- Finishes and stiffens the upper and lower edges of an exoskeleton belt's back panel.
- The panel is soft cloth, 1.5 mm thick, 192 mm along the belt and 229 high, with corners of 3 mm radius.
- It is worn bent: 36 degrees round the spine at an outer radius of 120 mm, with a straight flank of 58 mm at each end.
- A tab of 20 mm webbing for the shoulder harness is sewn on at the middle of the upper edge. It may pull upward with about 50 N.
- The part is sewn on the outer face, away from the wearer.
- It meets sweat, rubbing and washing.
- Two to a belt, so 6,000 a year; one pattern for both edges would save a die.

The panel's edges are straight when it lies flat, so a straight strip follows them and bends with the belt. It is polyester fabric, 1 mm thick, cut on a heated steel-rule die and sewn on. Cut cold, its edges would fray with rubbing and washing; the heat melts them shut.

The strip is 8 mm wide. That leaves room for stitching, and it spreads the harness tab's pull along the edge, where the soft panel alone would pucker.

It lies outside the panel and so on a slightly larger radius. Its flat length is therefore 192.3 mm, just under 1 mm more than the panel's, so it doesn't draw the panel's ends in when worn.

Its corners have the panel's 3 mm radius. The strip is the same from either end and either edge, so one die serves top and bottom, and a sewer can't fit it the wrong way round.

CAD program (build123d, mm):

```python
"""Back binding."""

import math
from build123d import *

SWEEP = 18
BELT_PLAN = [(0, SWEEP, 120), (62, 90 - SWEEP, 97), (48, 90, 105), (60, 0, 0)]  # from the spine round to the front: straight, turn, radius
PANEL_HALF = 96
PANEL_CORNER_R = 3
BINDING_W = 8  # tape along the back panel's upper and lower edge
WEBBING_T = 1


def sin(degrees):
    return math.sin(math.radians(degrees))


def cos(degrees):
    return math.cos(math.radians(degrees))


def tan(degrees):
    return math.tan(math.radians(degrees))


def rounded_outline(corners):
    """A face through (x, y) or (x, y, corner radius)."""
    edges, ends = [], []
    for before, corner, after in zip(corners[-1:] + corners[:-1], corners, corners[1:] + corners[:1]):
        at, radius = Vector(corner[:2]), corner[2] if len(corner) > 2 else 0
        back, on = (Vector(before[:2]) - at).normalized(), (Vector(after[:2]) - at).normalized()
        half = back.get_angle(on) / 2
        ends.append((at + back * (radius / tan(half)), at + on * (radius / tan(half))))
        if radius:
            edges.append(Edge.make_three_point_arc(ends[-1][0], at + (back + on).normalized() * (radius / sin(half) - radius), ends[-1][1]))
    edges += [Edge.make_line(a[1], b[0]) for a, b in zip(ends, ends[1:] + ends[:1]) if (a[1] - b[0]).length > 1e-6]
    face = Face(Wire(edges))
    return face if face.normal_at().Z > 0 else -face


def oblong(x, y, radius):
    return rounded_outline([(x[0], y[0], radius), (x[1], y[0], radius), (x[1], y[1], radius), (x[0], y[1], radius)])


def steps(start, end, count):
    return [start + (end - start) * k / count for k in range(count + 1)]


def fold_length(fold, thick):
    return math.radians(abs(fold[2])) * (fold[3] + thick / 2)


def fold_frame(fold):
    return Pos(*fold[0]) * Rot(0, 0, fold[1])


def fold_turn(fold, thick, share=1):
    """Where the cloth lies after that share of a fold, in the fold's frame."""
    centre = thick + fold[3] if fold[2] > 0 else -fold[3]
    return Pos(0, 0, centre) * Rot(0, -fold[2] * share, 0) * Pos(-fold_length(fold, thick) * share, 0, -centre)


def after_folds(folds, thick):
    """Takes flat points beyond the last fold to their place."""
    place = Location()
    for fold in folds:
        place = place * fold_frame(fold) * fold_turn(fold, thick) * fold_frame(fold).inverse()
    return place


def folded(blank, thick, folds):
    far, runs, rest = 2000, [], blank
    for k, fold in enumerate(folds):
        frame, length = fold_frame(fold), fold_length(fold, thick)
        count = max(8, round(length / 5))
        place, flat = after_folds(folds[:k], thick) * frame, frame.inverse() * rest
        runs += [place * Solid.extrude(face, (0, 0, thick)) for face in (flat & Pos(-far / 2, 0) * Face.make_rect(far, far)).faces()]
        spans = [(flat & Edge.make_line((x, -far), (x, far))).bounding_box() for x in steps(0, length, count)]
        cuts = [Wire.make_polygon([(s.min.X, y, z) for y, z in ((s.min.Y, 0), (s.max.Y, 0), (s.max.Y, thick), (s.min.Y, thick))]) for s in spans]
        if all(abs(s.min.Y - spans[0].min.Y) + abs(s.max.Y - spans[0].max.Y) < 1e-5 for s in spans):
            runs.append(place * Solid.revolve(Face(cuts[0]), abs(fold[2]), Axis((0, 0, thick + fold[3] if fold[2] > 0 else -fold[3]), (0, -fold[2], 0))))
        else:
            runs.append(place * Solid.make_loft([fold_turn(fold, thick, n / count) * cut for n, cut in enumerate(cuts)]))
        rest = frame * (flat & Pos(length + far / 2, 0) * Face.make_rect(far, far)).face()
    runs.append(after_folds(folds, thick) * Solid.extrude(rest, (0, 0, thick)))
    return runs[0].fuse(*runs[1:], tol=1e-3) if folds else runs[0]


def laid_out(run, thick):
    """Length and folds of a straight band from (straight, turn, inner radius[, heading of the fold])."""
    length, folds = 0, []
    for straight, turn, radius, *heading in run:
        length += straight
        if turn:
            folds.append(((length, 0), heading[0] if heading else 0, turn, radius))
            length += fold_length(folds[-1], thick) / cos(folds[-1][1])
    return length, folds


def sewn(pattern, holes=()):
    """The folded piece; holes are faces of the flat, on its first two straights or the fold between them."""
    blank, thick, folds = pattern
    part = folded(blank, thick, folds)
    for hole in holes:
        start, length, radius = folds[0][0][0], fold_length(folds[0], thick), folds[0][3]
        share = min(max((hole.center().X - start) / length, 0), 1)
        place = Pos(start, 0) * fold_turn(folds[0], thick, share) * Pos(length * share, 0)
        flat = Pos(-start - length * share, 0) * hole
        if 0 < share < 1:  # its sides run toward the fold's axis
            half = flat.bounding_box().max.X
            wide = math.tan(half / (radius + thick / 2)) / half
            part -= place * Solid.make_loft([Pos(0, 0, z) * flat.outer_wire().transform_geometry(Matrix([[wide * (radius + z), 0, 0, 0], [0, 1, 0, 0], [0, 0, 1, 0]])) for z in (-8, thick + 1)], ruled=True)
        else:
            part -= place * Pos(0, 0, -1) * Solid.extrude(flat, (0, 0, thick + 2))
    return part


def belt_run(start, end, out, slack=0):
    """The run of a layer whose inner face lies that far outside the belt's plan; slack lengthens it at the wearer's side."""
    run, at, lead = [], 0, 0
    for k, (straight, turn, radius) in enumerate(BELT_PLAN):
        lead += max(0, (min(end, at + straight) if turn else end) - max(start, at)) + slack * (k == 2)
        at += straight
        arc = min(end, at + math.radians(turn) * radius) - max(start, at)
        at += math.radians(turn) * radius
        if turn and arc > 0:
            run.append((lead, -math.degrees(arc / radius), radius + out))
            lead = 0
    return run + [(lead, 0, 0)]


def back_pattern(half, z, out, thick, corner):
    """A panel that lies evenly about the spine."""
    (_, turn, radius), (straight, _, _) = belt_run(0, half, out)
    length, folds = laid_out([(straight, 2 * turn, radius), (straight, 0, 0)], thick)
    return oblong((0, length), z, corner), thick, folds


def back_binding_pattern():
    return back_pattern(PANEL_HALF, (0, BINDING_W), 0, WEBBING_T, PANEL_CORNER_R)


pattern = back_binding_pattern()
holes = ()

with BuildPart() as piece:
    add(sewn(pattern, holes))

result = piece.part
```
